- Carries the servo on top of a narrow vertical ball-screw module.
- Datum: x from the servo face, y from the centreline, z from the module's back.
- Servo on the axis z 51: flange 40 square, pilot 30, M4 screws on a 46 circle at 45°.
- Bearing housing and channel both begin at x 20. The housing offers M5 threads at y ±20.5, z 25, and holds two 5 mm dowels at y ±20.5, z 15, which stand out 6 mm.
- A coupling, 25 in diameter, reaches back to x 16.5.
- The channel is 75 wide with walls 57 high; the cover's top is at z 76.
- Torque 0.32 N m, about 1 N m at peak, plus the servo's weight. The screw's thrust does not pass through it.
- Shaft and screw must stay in line after the plate has been off.
- 200 a year.

The housing starts 20 mm behind the servo's face, so the plate is a solid 20 mm, milled from 6061-T6.

A 30 mm bore goes right through. It takes the servo's pilot at one end and clears the coupling by 2.5 mm all round at the other. The servo's M4 threads are blind, 10 mm deep.

Load is small, so two M5 screws into the housing are enough, and the channel needs none. Their heads are sunk 6 mm and lie just below the servo's flange. Location is left to the two dowels: they slide into reamed holes 7 mm deep, so the plate returns to the same line each time.

The outline matches the channel up to z 57, then slopes in to 69 mm wide and ends at z 82, 6 mm above the cover.

The model, in FreeCAD:

```python
"""Z motor plate."""

import math
import FreeCAD as App
import Part
from FreeCAD import Vector

Z_WIDTH = 75
Z_AXIS = 51
Z_PLATE_T = 20
Z_PLATE_HALF, Z_PLATE_TOP = 34.5, 82  # the motor plate steps in above the walls and stands out over the cover
Z_WALL_H = 57
Z_PILOT, Z_MOTOR_PCD = 30, 46  # servo flange 40
Z_LEG_Y = 20.5
Z_PLATE_SCREW_Z = 25
Z_PLATE_DOWEL_Z = 15
Z_HALF = Z_WIDTH / 2
X = Vector(1, 0, 0)
SIDES = (-1, 1)


def ring(x, z, pcd, angles):
    return [Vector(x, pcd / 2 * math.cos(math.radians(a)), z + pcd / 2 * math.sin(math.radians(a))) for a in angles]


PITCH = {3: 0.5, 4: 0.7, 5: 0.8, 6: 1}
CORE = {3: 2.5, 4: 3.3, 5: 4.2, 6: 5}
CLEARANCE = {3: 3.4, 4: 4.5, 5: 5.5, 6: 6.6}
HEAD_SEAT = {4: 8, 5: 10, 6: 11}
CONE = math.tan(math.radians(31)) / 2  # a 118 degree point, for each mm of diameter
LEAD_IN = 0.5
SLIP = 5.03
DIAGONALS = (45, 135, 225, 315)


# way points out of the face on which the mouths of the holes lie.

def blind(d, depth, drill, drilled, way, points):
    shapes = []
    for p in points:
        shapes += [
            Part.makeCylinder(d / 2, depth, p, -way),
            Part.makeCylinder(drill / 2, drilled, p, -way),
            Part.makeCone(drill / 2, 0, drill * CONE, p - way * drilled, -way),
        ]
    return shapes


def tapped(size, depth, way, points):
    return blind(size, depth, CORE[size], depth + 3 * PITCH[size], way, points)


def reamed(d, depth, way, points):
    lead_ins = [Part.makeCone(d / 2 + LEAD_IN, d / 2, LEAD_IN, p, -way) for p in points]
    return blind(d, depth, round(d) - 0.2, depth + 1, way, points) + lead_ins


def plain(size, depth, way, points, sunk):
    shapes = []
    for p in points:
        shapes += [
            Part.makeCylinder(CLEARANCE[size] / 2, depth + 1, p, -way),
            Part.makeCylinder(HEAD_SEAT[size] / 2, sunk, p, -way),
        ]
    return shapes


def bore(x, z, d, depth, way, lead_in=LEAD_IN):
    """A bore on the screw's axis, from the face at x."""
    p = Vector(x, 0, z)
    return [
        Part.makeCylinder(d / 2, depth, p, -way),
        Part.makeCone(d / 2 + lead_in, d / 2, lead_in, p, -way),
    ]


def both(x, y, z):
    return [Vector(x, side * y, z) for side in SIDES]


Z_PLATE_HOLES = {
    "housing": plain(5, Z_PLATE_T, -X, both(0, Z_LEG_Y, Z_PLATE_SCREW_Z), 6),
    "motor": tapped(4, 10, -X, ring(0, Z_AXIS, Z_MOTOR_PCD, DIAGONALS)),
    "dowel": reamed(SLIP, 7, X, both(Z_PLATE_T, Z_LEG_Y, Z_PLATE_DOWEL_Z)),
}


def mirrored(half):
    return [*half, *[(-y, z, radius) for y, z, radius in reversed(half)]]


def bar(corners, start, end):
    """A section drawn out along x; the third number of a corner rounds it."""
    points = [Vector(start, y, z) for y, z, _ in corners]
    shape = Part.Face(Part.makePolygon(points + points[:1])).extrude(X * (end - start))
    for radius in sorted({c[2] for c in corners}):
        spots = [Vector((start + end) / 2, y, z) for y, z, r in corners if r == radius]
        edges = [e for e in shape.Edges if any(e.CenterOfMass.distanceToPoint(s) < 1e-4 for s in spots)]
        shape = shape.makeFillet(radius, edges)
    return shape


section = mirrored([
    (Z_HALF, 0, 1),
    (Z_HALF, Z_WALL_H, 1),
    (Z_PLATE_HALF, Z_WALL_H + Z_HALF - Z_PLATE_HALF, 3.5),
    (Z_PLATE_HALF, Z_PLATE_TOP, 1.5),
])
part = bar(section, 0, Z_PLATE_T)
part = part.cut(bore(0, Z_AXIS, Z_PILOT, Z_PLATE_T, -X))
for holes in Z_PLATE_HOLES.values():
    part = part.cut(holes)

result = part
Part.show(result)
```
